Last gear and wheel shaft of a small enclosed gear motor, greased for life. Heights run along the shaft from the housing's inner-side face.

- Housing: 18.8 mm thick, walls 1.2 mm, a 5.5 mm bore in each. An 0.8 mm boss extends the outer bore.
- Driving pinion: 10 teeth, module 0.5, 20°, profile shift +0.4, axis 9.5 mm away, from 13 to 16.05 mm high. We need 2.8:1.
- The pinion's larger gear comes within 3.7 mm of the shaft's axis, from 11 to 13 mm high. Housing posts leave a 7.9 mm radius.
- Wheel hub: socket 5.36 mm round, 3.66 mm over two flats, 7 mm deep, floor at 27.8 mm. A 2.2 mm tapping screw enters 6.5 mm.
- Load: 0.08 N m at stall, and 16 N radial at 28 mm high.

Yearly need: 4,000.

Gear, journals and wheel seat are one acetal moulding. Acetal runs well in plain plastic bores, and one piece leaves no joint to slip.

The ratio sets 28 teeth at module 0.5. They start at 13.4 mm, clearing the neighbouring gear by 0.4 mm, and end at 16.05 mm. At stall the tooth force is 80 N mm/7 mm = 11.4 N.

The 5.4 mm shaft has 0.1 mm diametral play in its bores. Two 7 mm collars stop 0.15 mm short of the housing walls and hold it endways.

From 19.8 mm up, two flats 3.7 mm apart drive the wheel. The radial load acts 8.2 mm beyond their root: 16 × 8.2 = 131 N mm. On a section modulus of about 10.4 mm³ that is 13 MPa, low for acetal. A 1.7 mm hole, 7.5 mm deep, takes the screw with 1 mm to spare, and a 0.3 mm chamfer leads into the hub.

The part in CadQuery (millimetres):

```python
"""Output shaft."""

import math
import cadquery as cq

BOX_T = 18.8
BOX_WALL = 1.2
SHAFT_D, SHAFT_FLAT, SHAFT_OUT, SHAFT_SHOULDER = 5.4, 3.7, 9, 1
MODULE, SHIFT, BACKLASH = 0.5, 0.4, 0.05
STAGES = [(10, 28), (8, 22), (8, 20)]  # pinion and wheel of three stages, from this shaft back toward the motor: 19.25 to 1 together
GEAR_LOW = 2.75
GEAR_HIGH = 16.05
END_PLAY = 0.15


def two_flats(diameter, across, length):
    flats = cq.Workplane("XY").rect(diameter + 1, across).extrude(length)
    return cq.Workplane("XY").circle(diameter / 2).extrude(length).intersect(flats)


def gear_outline(teeth, pinion):
    """Involute teeth at 20 degrees, the first on +x; pinions are shifted out and wheels in."""
    shift, pressure = (SHIFT if pinion else -SHIFT), math.radians(20)
    pitch = MODULE * teeth / 2
    base, root, tip = pitch * math.cos(pressure), pitch + MODULE * (shift - 1.2), pitch + MODULE * (shift + (0.8 if pinion else 0.95))
    thick = MODULE * (math.pi / 2 + 2 * shift * math.tan(pressure)) - BACKLASH

    def flank(radius, tooth, side):
        angle = math.acos(min(1, base / radius))
        half = thick / (2 * pitch) + math.tan(pressure) - pressure - math.tan(angle) + angle
        turn = 2 * math.pi * tooth / teeth + side * half
        return radius * math.cos(turn), radius * math.sin(turn)

    start = max(base, root + 0.05)
    outline = cq.Workplane("XY").moveTo(*flank(root, 0, -1))
    for k in range(teeth):
        rise, fall = ([flank(r, k, side) for r in (root, start, (start + tip) / 2, tip)] for side in (-1, 1))
        if k > 0:
            outline = outline.lineTo(*rise[0])
        outline = outline.lineTo(*rise[1]).threePointArc(rise[2], rise[3]).lineTo(*fall[3])
        outline = outline.threePointArc(fall[2], fall[1]).lineTo(*fall[0])
    return outline.close()


shaft = two_flats(SHAFT_D, SHAFT_FLAT, BOX_T + SHAFT_OUT).faces(">Z").edges().chamfer(0.3)
shaft = shaft.union(cq.Workplane("XY").circle(SHAFT_D / 2).extrude(BOX_T + SHAFT_SHOULDER))

gear = gear_outline(STAGES[0][1], False).extrude(GEAR_HIGH - 13.4).translate((0, 0, 13.4))
shaft = shaft.union(gear)

for z in (BOX_WALL + END_PLAY, GEAR_HIGH):
    collar = cq.Workplane("XY", origin=(0, 0, z)).circle(3.5).extrude(GEAR_LOW - BOX_WALL - END_PLAY)
    shaft = shaft.union(collar)  # thrust collars

screw_hole = cq.Workplane("XY", origin=(0, 0, BOX_T + SHAFT_OUT)).circle(0.85).extrude(-7.5)
shaft = shaft.cut(screw_hole)  # for the wheel's screw

result = shaft
```
